Two small motors in a robot's forearm each drive a toothed belt. Each needs a mount that sets its belt and comes off with motor and plug socket. Datum: motor axis, x away from the driven shaft, y up. Motor: 40 mm square flange, pilot 30 × 2.5, two M4 on one diagonal of a 46 circle. Support: three M4 threads at (−15, 26), (14.5, 26), (−4, −26); the second motor's layout is the mirror image, but its diagonal isn't mirrored. Travel: at least 2 mm inward to lay the belt on, 0.8 outward to tension it. Room, travel included: 23.5 mm outward, 25.4 inward. On its way out, along the motor's axis, the mount passes two screw lugs, which leave 17.5 mm outward at y 33 to 48 and at y −39 to −24; their corners are rounded to 7 mm. The socket, 13 × 12 mm, has M3 screws 20 apart and a 5 mm lead behind. Belt pull is 90 N, 12.5 mm from the flange. Dry, clean air; 600 a year.

One plate can serve both motors if it works either way up, so I give it two like faces. The 30 mm pilot hole has a lead-in from each side. All four M4 threads of the 46 circle are there, because turning the plate over moves the motor's diagonal to the other pair.

Three slots, 4.5 mm wide, let it move 2.5 mm inward and 1 mm outward. The plate reaches 21 mm inward and 21.5 mm outward, so with travel it needs 23.5 and 22.5 mm and stays inside the room. Its outer corners are cut back to pass the two rounded lugs, 2 mm clear.

The socket sits above the motor at y 39, over a 9 mm hole for its lead, so both leave with the plate. I mill it from 6061, 6 mm thick, which gives M4 one and a half diameters of thread. The belt's 90 N × 12.5 mm is only 1.1 N m. Anodising finishes it.

The model, in build123d:

```python
"""Motor slide. Both faces are alike: it is turned over for the other side."""

import math
from typing import NamedTuple
from build123d import *

UP, DOWN = ((1, 0, 0), (0, 0, 1)), ((1, 0, 0), (0, 0, -1))


def facing(way, x=0, y=0, z=0):
    return Plane((x, y, z), *way)


def polar(radius, angle, centre=(0, 0)):
    return centre[0] + radius * math.cos(math.radians(angle)), centre[1] + radius * math.sin(math.radians(angle))


def circle_of(diameter, count, start=0):
    return [polar(diameter / 2, start + 360 * k / count) for k in range(count)]


def obround(ends, radius):
    """The corners of a slot between two centres."""
    (x0, y0), (x1, y1) = ends
    angle = math.degrees(math.atan2(y1 - y0, x1 - x0))
    return [(*polar(radius * math.sqrt(2), angle + turn, end), radius) for end, turns in zip(ends, ((135, 225), (-45, 45))) for turn in turns]


PITCH = {3: 0.5, 4: 0.7, 5: 0.8, 6: 1, 8: 1.25, 10: 1.5}
CLEARANCE = {3: 3.4, 4: 4.5, 5: 5.5, 6: 6.6, 8: 9, 10: 11}
WASHER = {4: (4.3, 9, 0.8), 8: (8.4, 16, 1.6), 10: (10.5, 20, 2)}  # ISO 7089: bore, outside, thickness


class Screws(NamedTuple):
    """A set of screws on the tapped face; the heads, or their washers, bear grip above it."""
    plane: Plane
    points: list
    size: int
    length: float
    grip: float
    washers: bool = False

    @property
    def under_head(self):
        return self.grip + (WASHER[self.size][2] if self.washers else 0)

    @property
    def tap_depth(self):
        return math.ceil(self.length - self.under_head + 1.5 * PITCH[self.size])

    @property
    def drill_depth(self):
        return self.tap_depth + math.ceil(2.5 * PITCH[self.size])

    def on(self, plane):
        return self._replace(plane=plane)


class Seat(NamedTuple):
    """A machined round recess, depth high over its floor. With a lead-in it is an H7 fit."""
    plane: Plane
    d: float
    depth: float
    lead: float = 0


class Flat(NamedTuple):
    """A machined face: what stands up to depth above the plane, inside the outline, is cut away."""
    plane: Plane
    points: list
    depth: float


class Motor(NamedTuple):
    """AC servomotor with brake and absolute encoder; its flange face is z = 0."""
    watts: int
    square: float
    across: float
    flange: float
    pilot: float
    circle: float
    screw: int
    holes: int
    shaft: float
    reach: float
    stator: float
    brake: float
    encoder: float
    grams: int
    key: tuple  # width, height over the shaft and length

    def screws(self, plane, length):
        return Screws(plane, circle_of(self.circle, self.holes, 45), self.screw, length, self.flange)


MOTOR_150 = Motor(150, 40, 54, 5, 30, 46, 4, 2, 8, 25, 68, 32, 20, 800, (3, 1.2, 14))
PLATE = (14, 26)
SLIDE_AT, SLIDE_THICK, SLIDE_SLOT, SLIDE_SPACER = (47.5, 14.5), 6, (-1, 2.5), (8, 15, 8)  # the slots' ends, from their screws; a spacer's hexagon, length and stud
SLIDE_OUTLINE = [(-21, -32, 3), (10, -32, 3), (21.5, -20, 3), (21.5, 30, 3), (15.5, 35, 7), (15.5, 46, 3), (-21, 46, 3)]
SLIDE_POINTS, SOCKET_AT, SOCKET_HOLE = [(-15, 26), (14.5, 26), (-4, -26)], (0, 39), 9
SLIDE_FACES = [Plane((side * SLIDE_AT[0], SLIDE_AT[1], z), (-1, 0, 0), (0, 0, -1)) for side, z in ((-1, PLATE[0]), (1, PLATE[0] - SLIDE_SPACER[1]))]
SLIDE_SCREWS = [Screws(face, [(side * x, y) for x, y in SLIDE_POINTS], 4, 14, SLIDE_THICK, True) for side, face in zip((1, -1), SLIDE_FACES)]
MOTOR_4, MOTOR_5 = (Plane(face.origin, (0, 1, 0), (0, 0, -1)) for face in SLIDE_FACES)
MOTOR_6 = facing(UP, z=-60)
MOTOR_4_SCREWS, MOTOR_5_SCREWS, MOTOR_6_SCREWS = (MOTOR_150.screws(m.reverse(), 12) for m in (MOTOR_4, MOTOR_5, MOTOR_6))
MOTOR_SOCKET_SCREWS = [Screws(Plane(face.location * Pos(*SOCKET_AT, SLIDE_THICK)), [(-10, 0), (10, 0)], 3, 8, 3) for face in SLIDE_FACES]


def outline(points, plane=Plane.XY):
    """A face through (x, y) or (x, y, corner radius)."""
    stops = []
    for before, here, after in zip(points[-1:] + points[:-1], points, points[1:] + points[:1]):
        corner = Vector(*here[:2])
        if len(here) < 3:
            stops.append([corner])
            continue
        back, on = (Vector(*before[:2]) - corner).normalized(), (Vector(*after[:2]) - corner).normalized()
        half = math.radians(back.get_angle(on)) / 2
        run = here[2] / math.tan(half)
        stops.append([corner + back * run, corner + (back + on).normalized() * here[2] * (1 / math.sin(half) - 1), corner + on * run])
    edges = []
    for stop, following in zip(stops, stops[1:] + stops[:1]):
        edges += [Edge.make_three_point_arc(*stop)] if len(stop) > 1 else []
        edges += [Edge.make_line(stop[-1], following[0])] if (stop[-1] - following[0]).length > 1e-6 else []
    return Face(Wire(edges)).moved(plane.location)


def turned(profile, plane=Plane.XY):
    """A body of revolution about the plane's z, from (radius, z) or (radius, z, corner radius)."""
    return Solid.revolve(outline(profile, Plane.XZ), 360, Axis.Z).moved(plane.location)


def barrel(radius, z0, z1, plane=Plane.XY, draft=0):
    """A cylinder from z0 to z1, which narrows toward z1 by its draft."""
    return turned([(0, z0), (radius, z0), (radius - abs(z1 - z0) * math.tan(math.radians(draft)), z1), (0, z1)], plane)


def prism(points, plane, z0, z1):
    return Solid.extrude(outline(points, plane.offset(z0)), plane.z_dir * (z1 - z0))


def take(*solids):
    add(list(solids), mode=Mode.SUBTRACT)


def plain_holes(plane, points, d, z0, z1):
    take(*(barrel(d / 2, z0, z1, Plane(plane.location * Pos(*point))) for point in points))


def cut_seats(*seats):
    for s in seats:
        r = s.d / 2
        mouth = [(r, s.depth - s.lead), (r + s.lead, s.depth), (r + s.lead, s.depth + 0.2), (0, s.depth + 0.2)] if s.lead else [(r, s.depth), (0, s.depth)]
        take(turned([(0, 0), (r, 0), *mouth], s.plane))


def cut_flats(*flats):
    for flat in flats:
        take(prism(flat.points, flat.plane, 0, flat.depth))


SLIDE_TOP = Plane.XY.offset(SLIDE_THICK)
SLIDE_PILOTS = [Seat(plane.offset(-SLIDE_THICK - 1), MOTOR_150.pilot, SLIDE_THICK + 1, 0.5) for plane in (SLIDE_TOP, facing(DOWN))]
SLIDE_SLOTS = [Flat(Plane.XY.offset(-0.5), obround([(x + end, y) for end in SLIDE_SLOT], CLEARANCE[SLIDE_SCREWS[0].size] / 2), SLIDE_THICK + 1) for x, y in SLIDE_POINTS]
SLIDE_TAPS = [MOTOR_4_SCREWS._replace(plane=SLIDE_TOP, points=circle_of(MOTOR_150.circle, 4, 45)), MOTOR_SOCKET_SCREWS[0].on(Plane(SLIDE_TOP.location * Pos(*SOCKET_AT)))]

with BuildPart() as slide:
    add(prism(SLIDE_OUTLINE, Plane.XY, 0, SLIDE_THICK))
    cut_seats(*SLIDE_PILOTS)
    cut_flats(*SLIDE_SLOTS)
    plain_holes(SLIDE_TOP, [SOCKET_AT], SOCKET_HOLE, -SLIDE_THICK, 0)
    for screws in SLIDE_TAPS:
        plain_holes(screws.plane, screws.points, screws.size, -SLIDE_THICK, 0)

result = slide.part
```
